Each arm of a spray drone ends in a metal spigot, 50 mm in diameter, that lies in a half-round nylon trough on the hull; we need the upper half that holds it down. Along the arm's axis, measured inboard from the fold, the spigot runs from 42 to 100 mm and the hull's wall stands at 125 mm. A locking sleeve turns just outboard of 41 mm. Leads pass from the spigot through the wall and need cover. Two M5 bolts cross the axis vertically at 56 and 88 mm, inside metal tubes 8 mm in diameter and 58.8 mm long, with 15 mm washers. The trough's lower bolt faces lie 29.5 mm below the axis. The rotor pulls up with 150 N, 330 mm outboard of the fold. Parts get wet and hot in the sun. 8,000 a year.

The rotor's 150 N acts 401 mm from the spigot's middle, which makes 60 N m. Spread over 50 x 58 mm of spigot, the highest pressure is 6 x 60,000 / (50 x 58²) = 2.1 MPa, which PA6-GF30 carries easily. So the cap is a moulded half shell with a 4 mm wall.

The danger is creep under the bolts. The two bosses, 15 mm across at the top to match the washers, end 29.5 mm above the axis, so cap and trough together are 59.0 mm tall, against tubes of 58.8 mm. The bolts draw the nylon 0.2 mm tight on the spigot and then bear on metal. The cap's edge starts 0.4 mm above the axis, so the halves never meet before they grip.

It reaches inboard to 0.3 mm from the hull's wall, which covers the leads beyond the spigot. The shape opens straight downward, so a plain two-part mould makes it.

The part in CadQuery (millimetres):

```python
"""Root cap."""

import cadquery as cq

SOCKET_MOUTH = -42
SOCKET_ROOT = -125
SOCKET_D = 58
SPIGOT_D = 50
CLAMP_GAP = 0.4
ROOT_BOLTS = (-56, -88)
ROOT_BOSS = SOCKET_D / 2 + 0.5
ROOT_TUBE_D = 8

root = SOCKET_ROOT + 0.3
gap = CLAMP_GAP
bolts = [(x, 0) for x in ROOT_BOLTS]

socket = cq.Workplane("YZ", origin=(root, 0, 0)).circle(SOCKET_D / 2).extrude(SOCKET_MOUTH - root)
bosses = cq.Workplane("XY").pushPoints(bolts).circle(18 / 2).extrude(ROOT_BOSS, taper=3)
envelope = (
    cq.Workplane("XY", origin=((root + SOCKET_MOUTH) / 2, 0, gap))
    .rect(SOCKET_MOUTH - root, 2 * 40)
    .extrude(32 - gap, taper=1)
)
socket_bore = (
    cq.Workplane("YZ", origin=(SOCKET_ROOT - 1, 0, 0))
    .circle(SPIGOT_D / 2)
    .extrude(SOCKET_MOUTH - SOCKET_ROOT + 2)
)
bolt_holes = cq.Workplane("XY").pushPoints(bolts).circle((ROOT_TUBE_D + 0.2) / 2).extrude(35)

result = socket.union(bosses).intersect(envelope).cut(socket_bore).cut(bolt_holes)
```
